Three 1.4 mm motor leads and a pair of 0.5 mm wires must pass a spinning rotor without touching it. Heights z are from the drive's output face; the leads lie towards -x.

Their centrelines arrive at z 4.2, along a floor at z 3.4, at y 3.9, 1.3, -1.3 and -3.9 (the pair), climb at x -35.4, run inward at z 22.9, and rise at x -21.8. Bends are 4.2 mm.

- Rotor: 66.2 mm across up to z 18.7; z 19.7 within 61.4 mm; z 22 within 41.2 mm, sloping down to z 19.7 at 45.8 mm.
- Bay in the fixed wall: 36.75 mm out, 28° long plus round ends, floor z 6.9, roof z 21. In the middle its floor is open down to z 3.4, about 11 mm wide, where the leads come up. Two holes, 2.2 mm wide and 2.3 deep, at x -34.2, y ±8.2.
- Plate above: channel 15 mm wide, roof z 23.7; slot 15 x 6 mm at x -22.2, up to z 25.

Air to about 100 °C; 1,500 yearly.

Sharp metal edges near live leads are out, so I want an insulator that stays stiff at 100 °C: PA6-GF30, moulded. Everything draws along z, so a plain two-plate mould without slides will do, cheap enough for 1,500 a year.

A curved wall stands in the bay, between leads and rotor. Its inner face lies on 67.4 mm, 0.6 mm off the rotor. Two 2 mm pegs locate it, and the plate above shuts it in, so it needs no screws.

From the wall an arm, 11.6 mm wide, reaches in over the rotor. Its underside ramps up towards the end, because the rotor's raised centre would otherwise touch it; about 0.5 mm remains. The end fills the slot with just under 0.2 mm of play and keeps dirt from falling straight onto the rotor. It does not seal: beside each motor lead the groove stays open, about 1.8 x 2 mm.

Four grooves, 1.5 mm wide and open outwards, let the fitter lay the leads in. Draft is only 0.6°, to save room, and will wear the mould sooner. The wall covers 25° plus its round ends, short of the bay's ends, which leaves space for gate marks.

The arm's back lies 0.6 mm outside the leads' centreline. At 0.75 mm, half a groove's width, the arm's outer corners would stand 0.12 mm proud of the wall at z 18.7, two ledges that would catch in the mould; at 0.6 mm they lie 0.03 mm inside it. The arm's top would also reach z 23.65, only 0.05 mm under the channel's roof, less than a moulding this tall varies, so the plate could press on it. It is at z 23.5, 0.2 mm clear. The motor leads stand a little higher: on their grooves' floor they reach z 23.55, 0.15 mm under the roof.

The pegs, the foot below z 8.4, the arm's sides and the end have the 0.6° of draft too, which takes 0.05 mm a side at most. The end goes down as far as the arm's underside. If it began at z 22.9, it would overhang the arm's sides by 1.6 mm: there they could only draw downwards, but over the wall only upwards.

The model, in build123d:

```python
"""Lead guide. Shields the leads from the rotor and fills the rear plate's slot round them. It stands on its bay's floor, located by two pegs and shut in by the plate."""

import math
from build123d import *

LEAD_IN = 0.3
CASE_D = 76
Z_REAR = 25
Z_FLOOR = 3.4
Z_BAY = 6.9
Z_LEDGE = 21
BAY_R = 33.5
BAY_W = 6.5
BAY_ARC = 28
LEAD_ANGLE = 180
Z_RECESS = 23.7
LEAD_WAY_W = 15
LEAD_SLOT_X = -22.2
LEAD_SLOT_W = 6
PHASE_LEAD_YS = (3.9, 1.3, -1.3)
SENSOR_LEAD_YS = (-3.6, -4.2)
LEAD_BEND, LEAD_WALL_X, LEAD_RISE_X, Z_LEAD_LOW, Z_LEAD_HIGH = 4.2, -35.4, LEAD_SLOT_X + 0.4, Z_FLOOR + 0.8, Z_RECESS - 0.8
GUIDE_BORE, GUIDE_W, GUIDE_PLAY, GUIDE_GROOVE, GUIDE_FLOOR, GUIDE_RAMP = 67.4, 11.6, 0.15, 1.5, 0.85, 5
GUIDE_BACK = 0.6  # from the leads' centreline to the arm's back: no ledge on the wall, and 0.2 under the channel's roof
Z_GUIDE_ARM = Z_LEAD_HIGH - GUIDE_GROOVE / 2 - GUIDE_FLOOR  # the arm's underside
GUIDE_ARC = BAY_ARC - 3  # short of its bay's ends, which leaves room for the gates' vestiges
GUIDE_DRAFT, Z_PARTING, Z_GUIDE_WALL = 0.6, Z_LEAD_LOW + LEAD_BEND, Z_LEDGE - GUIDE_PLAY
PEGS = [(-34.2, -8.2), (-34.2, 8.2)]
PEG_D = 2
PEG_H = 2
ON_BASE = (Align.CENTER, Align.CENTER, Align.MIN)


def half_section(*points):
    """A turned profile, from (radius, z) corners."""
    with BuildSketch(Plane.XZ) as section:
        Polygon(*points, align=None)
    return section.sketch


def at_height(z, sketch):
    return Pos(0, 0, z) * sketch


def bay(start, arc, r=BAY_R, width=BAY_W):
    with BuildLine() as middle:
        CenterArc((0, 0), r, start, arc)
    with BuildSketch() as slot:
        SlotArc(middle.wire(), width)
    return slot.sketch


def lead_slot(gap=0):
    with BuildSketch() as slot:
        with Locations((LEAD_SLOT_X, 0)):
            SlotOverall(LEAD_WAY_W - 2 * gap, LEAD_SLOT_W - 2 * gap, rotation=90)
    return slot.sketch


def drafted(height):
    return height * math.tan(math.radians(GUIDE_DRAFT))


def guide_wall():
    with BuildSketch(Plane.XY.offset(Z_PARTING)) as wall:
        add(bay(LEAD_ANGLE - GUIDE_ARC / 2, GUIDE_ARC, width=BAY_W - 2 * GUIDE_PLAY))
    return wall.sketch


def guide_bore():
    """The room that the lead guide leaves for the rotor, as a half section."""
    r = GUIDE_BORE / 2
    return half_section((0, Z_BAY), (r + drafted(Z_GUIDE_WALL - Z_BAY), Z_BAY), (r, Z_GUIDE_WALL), (0, Z_GUIDE_WALL))


def guide_arm():
    """Seen along y: from the top of the wall in over the rotor, to the middle of the rear plate's slot."""
    x_bend, z_bend = LEAD_WALL_X + LEAD_BEND, Z_LEAD_HIGH - LEAD_BEND
    with BuildSketch(Plane.XZ) as arm:
        with BuildLine():
            back = CenterArc((x_bend, z_bend), LEAD_BEND + GUIDE_BACK, 180, -90)
            front = CenterArc((x_bend, z_bend), Z_GUIDE_ARM - z_bend, 180, -90)
            Polyline(back @ 1, (LEAD_SLOT_X, Z_LEAD_HIGH + GUIDE_BACK), (LEAD_SLOT_X, Z_GUIDE_ARM), front @ 1)
            Line(back @ 0, front @ 0)
        make_face()
    return arm.sketch


def guide_ramp():
    """Seen along y: the room under the arm and its end for the rotor's raised centre."""
    x_end, rise = LEAD_SLOT_X + LEAD_SLOT_W / 2 - GUIDE_PLAY, Z_LEAD_HIGH - Z_GUIDE_ARM
    with BuildSketch(Plane.XZ) as ramp:
        Polygon((x_end - 2 * GUIDE_RAMP, Z_LEAD_HIGH - 2 * rise), (x_end + GUIDE_RAMP, Z_LEAD_HIGH - 2 * rise),
                (x_end + GUIDE_RAMP, Z_LEAD_HIGH + rise), align=None)
    return ramp.sketch


def guide_groove():
    """All that lies outside the floor on which a lead runs."""
    half, x_out, z_out = GUIDE_GROOVE / 2, -CASE_D / 2, Z_LEAD_HIGH + LEAD_BEND + 1
    x_floor, z_floor = LEAD_WALL_X + half, Z_LEAD_HIGH - half
    with BuildSketch(Plane.XZ) as groove:
        with BuildLine():
            wall = FilletPolyline((LEAD_RISE_X, Z_LEAD_LOW + half), (x_floor, Z_LEAD_LOW + half),
                                  (x_floor + drafted(z_floor - Z_LEAD_LOW - half), z_floor), (LEAD_RISE_X - LEAD_BEND, z_floor), radius=LEAD_BEND - half)
            ramp = RadiusArc(wall @ 1, (LEAD_RISE_X + half, Z_LEAD_HIGH + LEAD_BEND), -LEAD_BEND - half)
            Polyline(ramp @ 1, (x_out, z_out), (x_out, Z_FLOOR), wall @ 0)
        make_face()
    return groove.sketch


half, mouth = GUIDE_GROOVE / 2, GUIDE_GROOVE / 2 + drafted(Z_REAR - Z_PARTING)
root = half + drafted(Z_PARTING - Z_BAY)  # below the parting the grooves draw downwards
with BuildPart() as groove:
    with BuildSketch(Plane.YZ):
        Polygon((root, Z_BAY), (half, Z_PARTING), (mouth, Z_REAR), (-mouth, Z_REAR), (-half, Z_PARTING), (-root, Z_BAY), align=None)
    extrude(amount=CASE_D, both=True)
    extrude(guide_groove(), GUIDE_GROOVE, both=True, mode=Mode.INTERSECT)
z_arm = Z_LEAD_HIGH - LEAD_BEND
wide, narrow = GUIDE_W / 2, GUIDE_W / 2 - drafted(Z_REAR - z_arm)
with BuildPart() as arm:
    with BuildSketch(Plane.YZ):
        Polygon((wide, z_arm), (narrow, Z_REAR), (-narrow, Z_REAR), (-wide, z_arm), align=None)
    extrude(amount=CASE_D, both=True)
    extrude(guide_arm(), GUIDE_W, both=True, mode=Mode.INTERSECT)
with BuildPart() as guide:
    extrude(guide_wall(), Z_GUIDE_WALL - Z_PARTING, taper=GUIDE_DRAFT)
    foot = extrude(guide_wall(), Z_PARTING - Z_BAY, taper=GUIDE_DRAFT, mode=Mode.PRIVATE)
    mirror(foot, about=Plane.XY.offset(Z_PARTING))  # the foot draws downwards
    revolve(guide_bore(), Axis.Z, mode=Mode.SUBTRACT)
    add(arm.part)
    # The end is as deep as the arm, so that it doesn't overhang the arm's sides in the mould
    extrude(at_height(Z_GUIDE_ARM, lead_slot(GUIDE_PLAY)), Z_REAR - Z_GUIDE_ARM, taper=GUIDE_DRAFT)
    extrude(guide_ramp(), LEAD_WAY_W / 2, both=True, mode=Mode.SUBTRACT)
    with Locations([(x, y, Z_BAY - PEG_H) for x, y in PEGS]):
        # The upper half of each cone is its root in the foot
        Cone(PEG_D / 2 - drafted(PEG_H), PEG_D / 2 + drafted(PEG_H), 2 * PEG_H, align=ON_BASE)
    chamfer(guide.edges().group_by(Axis.Z)[0], LEAD_IN)
    with Locations([(0, y) for y in (*PHASE_LEAD_YS, sum(SENSOR_LEAD_YS) / 2)]):
        add(groove.part, mode=Mode.SUBTRACT)

result = guide.part
```
